Needed: 200,000 small bevel gears a year, each turning the wheel axle of a floor robot at twice the speed of an upright shaft. The mate is an acetal straight bevel gear with 24 teeth of module 0.7, whose teeth lie 6.4 to 9.4 mm from the point where the two axes cross at 90°. Measured along the axle from that point, a 4 mm collar ends at 5.50 and the inside of the housing wall is at 9.85; the housing leaves 5.5 mm of radius below the axle. The axle is 3 mm steel, knurled here. It carries 15 N mm in normal work and 81 N mm for some 2 s when jammed. The gears are greased but not sealed from dust.

Twice the speed means 12 teeth against the mate's 24. The teeth match its 3 mm face, and the tips reach a radius of 4.8 mm, inside the 5.5 available. In a jam one tooth carries 81/3.5 = 23 N, against 4.3 N in normal work. The gear is nylon, which is tough under such a shock and runs well on acetal.

The axle is 3 mm, so only about 0.7 mm is left between bore and tooth roots at the small end. The press is therefore light: the bore is 2.94 mm, and the knurl does the gripping. The pinion is pushed on until its small end meets the collar, which sets the mesh.

The back lies at 9.65, 0.2 mm from the wall, and takes the thrust of the teeth there. The gate sits in a 0.6 mm deep dimple, so its stub can't rub on the wall.

The part in CadQuery (millimetres):

```python
"""Bevel pinion."""

import math
import cadquery as cq

SIDES = (1, -1)  # left, right
AXLE_D = 3
BEVEL_M, BEVEL_TEETH, PINION_TEETH, BEVEL_FACE = 0.7, 24, 12, 3
PINION_BACK = 9.65
BACKLASH = 0.1
PINION_GATE_R = 2.7
GATE_WELL = 0.6


def tan(degrees):
    return math.tan(math.radians(degrees))


def polar(r, degrees):
    return r * math.cos(math.radians(degrees)), r * math.sin(math.radians(degrees))


def flank(module, teeth, shift=0):
    """Root, start of the involute, its middle and its tip: (radius, half the tooth's angle)."""
    pitch = module * teeth / 2
    base, root, tip = pitch * math.cos(math.radians(20)), pitch - module * (1.25 - shift), pitch + module * (1 + shift)
    involute = lambda r: math.sqrt((r / base) ** 2 - 1) - math.acos(base / r)
    half = (module * (math.pi / 2 + 2 * shift * tan(20)) - BACKLASH / 2) / (2 * pitch) + involute(pitch)
    start = max(base, root + 0.1)
    points = [(r, math.degrees(half - involute(r))) for r in (start, (2 * start + tip) / 3, tip)]
    return [(root, math.degrees(half - involute(max(base, root)))), *points]


def bevel_gaps(teeth, mate):
    """The tooth gaps of a straight bevel gear whose apex is the origin and whose back lies toward +z; a tooth stands on +x."""
    cone, pitch = math.atan2(teeth, mate), BEVEL_M * teeth / 2
    virtual, heel = teeth / math.cos(cone), BEVEL_M * mate / 2
    points = flank(BEVEL_M, virtual)
    points.append((points[-1][0] + 0.3, points[-1][1] * 0.6))

    def section(size):
        def at(point, side):
            u, v = polar(point[0], side * (180 / virtual - point[1]))
            return (u - BEVEL_M * virtual / 2) * size, v * size

        left, right = ([at(p, s) for p in points] for s in SIDES)
        plane = cq.Plane(
            origin=(pitch * size, 0, heel * size),
            xDir=(math.cos(cone), 0, -math.sin(cone)),
            normal=(math.sin(cone), 0, math.cos(cone)),
        )
        return (
            cq.Workplane(plane)
            .moveTo(*left[0])
            .lineTo(*left[1])
            .threePointArc(left[2], left[3])
            .lineTo(*left[4])
            .lineTo(*right[4])
            .lineTo(*right[3])
            .threePointArc(right[2], right[1])
            .lineTo(*right[0])
            .close()
            .val()
        )

    gap = cq.Workplane(obj=cq.Solid.makeLoft([section(0.55), section(1.25)], True))
    return [gap.rotate((0, 0, 0), (0, 0, 1), (180 + 360 * k) / teeth) for k in range(teeth)]


def bevel_tips(teeth, mate):
    """(r, z) of the tips at the toe and at the heel."""
    cone, length = math.atan2(teeth, mate), BEVEL_M * math.hypot(teeth, mate) / 2
    heel = BEVEL_M * (teeth / 2 + math.cos(cone)), BEVEL_M * (mate / 2 - math.sin(cone))
    return tuple(v * (1 - BEVEL_FACE / length) for v in heel), heel


def make_bevel_pinion():
    toe, heel = bevel_tips(PINION_TEETH, BEVEL_TEETH)
    bore_r, lead = (AXLE_D - 0.06) / 2, 0.3
    pinion = (
        cq.Workplane("XZ")
        .polyline([
            (bore_r + lead, toe[1]),
            toe,
            heel,
            (heel[0] + 0.03, PINION_BACK),
            (bore_r, PINION_BACK),
            (bore_r, toe[1] + lead),
        ])
        .close()
        .revolve(360, (0, 0, 0), (0, 1, 0))
    )
    for gap in bevel_gaps(PINION_TEETH, BEVEL_TEETH):
        pinion = pinion.cut(gap)
    well = cq.Workplane("XY", origin=(PINION_GATE_R, 0, PINION_BACK)).circle(1.5 / 2).extrude(-GATE_WELL)
    return pinion.cut(well)


result = make_bevel_pinion()
```
